A low freezer box for sample tubes has a square base tray. This part is one of its four upright sides; 400,000 are needed a year.

- It stands on a floor panel 128 x 128 mm, with its outer face flush with the floor's edge. All four sides should be interchangeable.
- The lid rests 33.3 mm above the floor panel. Paper 0.1 mm thick folds over the top edge and down the inside.
- A loose grid 124 mm square stands inside the tray and needs at least 1 mm of total play between the papered walls.
- A stack puts 30 N on the lid. Assume one side may have to carry all of it.
- The closed lid also presses on two of the sides with about 3 N each.
- Use from -80 °C to 40 °C. The maker cuts flat sheet and glues, but cannot crease board.

Four equal sides on a square floor can each cover one corner and butt against the next. That makes every wall 128 - 1.2 = 126.8 mm long, with no left or right hand.

I die-cut it from 1.2 mm white-lined chipboard as a plain rectangle, because the shop cannot crease board and square edges glue well. Inside the paper, the tray measures 128 - 2.4 - 0.2 = 125.4 mm, so the grid has 1.4 mm of play. Board of 1.5 mm would leave only 0.8 mm.

The height is 33.1 mm. That leaves 0.2 mm below the lid for the 0.1 mm paper and a little slack.

If one wall takes the whole 30 N, the stress is 30 / (126.8 x 1.2) = 0.2 MPa. Buckling at a board stiffness of 3,000 MPa would need roughly 490 N, so the load is no concern.

The model, in build123d:

```python
"""Base wall. Four stand on the floor, each butting against the next.

Drawn lying flat on its outer face, with the origin at a bottom corner: X runs along the floor, Y up the wall.
"""

from build123d import *

HEIGHT = 36
BASE_SIZE = 128  # over the bare board
BOARD = 1.2  # white-lined chipboard
PAPER = 0.1  # wraps and stay tape
HINGE = 0.1  # woven tape
FLOOR = PAPER + BOARD
CEILING = PAPER + HINGE + BOARD  # thickness of the lid's top
BASE_HEIGHT = HEIGHT - CEILING  # the lid's board lies on the rim
FROM_CORNER = (Align.MIN, Align.MIN)
length = BASE_SIZE - BOARD
width = BASE_HEIGHT - 2 * PAPER - FLOOR
align = FROM_CORNER

with BuildPart() as board:
    with BuildSketch():
        Rectangle(length, width, align=align)
    extrude(amount=BOARD)

result = board.part
```
